Design the screw cap under a drone's spray tank that also feeds its pumps.

- It screws on a neck with a 36 mm thread, pitch 3, which runs from 1 to 12 mm behind the lip; a step 36.6 mm across follows at 16 and a flange at 16.5. A flat gasket, 35.6 by 22 mm, is squeezed to 1.6 between them.
- A strainer stands in the neck, level with the lip. It must drop out once the cap is off.
- A swivel tee screws into the cap from below: G1/4, 8 mm of thread, with an 18 mm shoulder that seals on a flat face. Because it swivels, the hoses can stay on.
- The operator opens it by hand after each day's work.
- Pressure is 0.1 bar, the liquid any crop chemical.
- Our moulds have no unscrewing cores.
- Quantity: 2,000 a year.

Cap and pipe connection in one piece save a joint that could leak. PP stands the chemicals, and 0.1 bar on a 36 mm neck is only 10 N.

The upper part is a cap with a 3 mm ceiling and a skirt that ends 17.5 above it. That is 0.6 mm short of the neck's flange, but only 0.1 mm short of the step, which a plain 36 mm bore can't pass, and moulding tolerance can use up that 0.1 mm. So the mouth of the bore has a 45° chamfer, 38 mm across at the rim, which clears the step and leaves the 0.6 mm; the gasket closes first. The bore is moulded plain, then chamfered and threaded on a lathe, with a relief next to the ceiling for the tool. Eight ribs reach 46 mm across for the hand.

From the ceiling a boss about 19 mm across runs outward and makes the port 11.4 mm long. It gives the G1/4 thread 3 mm of wall and the tee's 18 mm shoulder a flat face to seal on. The tee's 8 mm of thread ends inside the port, so it never reaches the strainer. The port is moulded as a tapered hole, 10.6 to 11 mm wide, then drilled to 11.8 mm and tapped in a jig. An outer ring continues the skirt to the same height as the boss.

The part in CadQuery (millimetres):

```python
"""Outlet. Unscrews by hand from under the sump, and the strainer drops out after it; its port is G1/4.

Drawn upside down: Z points down in use, from the cap's ceiling, and the neck's lip lies at z = -1.6.
"""

import cadquery as cq

CAP_H = 20.5
CAP_WALL = 3
SEAL_T = 1.6
VENT_NECK_H = 19
OUTLET_D = 46
OUTLET_L = 32
OUTLET_RIBS = 8
OUTLET_PORT = 13.157
OUTLET_NECK_D = 36


def turn(corners):
    """Revolves a half section: corners are (radius, place along the axis)."""
    return cq.Workplane("XZ").polyline(corners).close().revolve(360, (0, 0), (0, 1))


def cap_bore(neck):
    """The bore as moulded, from the cap's ceiling to its rim; the thread is chased in it."""
    return [(0, 0), (neck / 2 - 1.9, 0), (neck / 2 - 1.7, CAP_WALL - CAP_H), (0, CAP_WALL - CAP_H)]


def screw_cap(neck, outside, ribs):
    """A ribbed cap; its ceiling lies on z = 0."""
    skirt = neck / 2 + 2.4
    bottom = CAP_WALL - CAP_H
    cap = (
        turn([(0, bottom), (skirt + 0.3, bottom), (skirt, CAP_WALL), (0, CAP_WALL)])
        .faces(">Z")
        .edges()
        .fillet(1.5)
    )
    section = cq.Sketch().rect(outside / 2 - skirt + 1.5, 3).vertices().fillet(0.8)
    rib = cq.Workplane("XY").placeSketch(section).extrude(CAP_H - 2, taper=1).val()
    grip = (
        cq.Workplane("XY", origin=(0, 0, bottom))
        .polarArray((skirt - 1.5 + outside / 2) / 2, 0, 360, ribs)
        .eachpoint(lambda loc: rib.moved(loc), useLocalCoordinates=True)
    )
    thread = turn(
        [
            (0, -RELIEF_SHORT),
            (neck / 2 + 0.3, -RELIEF_SHORT),
            (neck / 2 + 0.3, -NECK_RELIEF),
            (neck / 2, -NECK_RELIEF),
            (neck / 2, bottom + CAP_MOUTH),
            (neck / 2 + CAP_MOUTH, bottom),
            (0, bottom),
        ]
    )
    return cap.union(grip).cut(turn(cap_bore(neck))).cut(thread)


NECK_RELIEF = 4
RELIEF_SHORT = 0.25
CAP_MOUTH = 1  # chamfer that lets the skirt pass the step on the neck's flange
OUTLET_FACE = OUTLET_L - VENT_NECK_H - SEAL_T

rim, boss = OUTLET_NECK_D / 2 + 2.4, OUTLET_PORT / 2 + 3
outlet = (
    screw_cap(OUTLET_NECK_D, OUTLET_D, OUTLET_RIBS)
    .union(
        turn([(rim - 3.2, 1), (rim, 1), (rim - 0.15, OUTLET_FACE - 1.5), (rim - 1.5, OUTLET_FACE), (rim - 3, OUTLET_FACE)])
    )
    .union(turn([(0, 1), (boss + 0.2, 1), (boss, OUTLET_FACE), (0, OUTLET_FACE)]))
    .cut(cq.Workplane("XY").circle(OUTLET_PORT / 2).extrude(OUTLET_FACE))
)

result = outlet
```
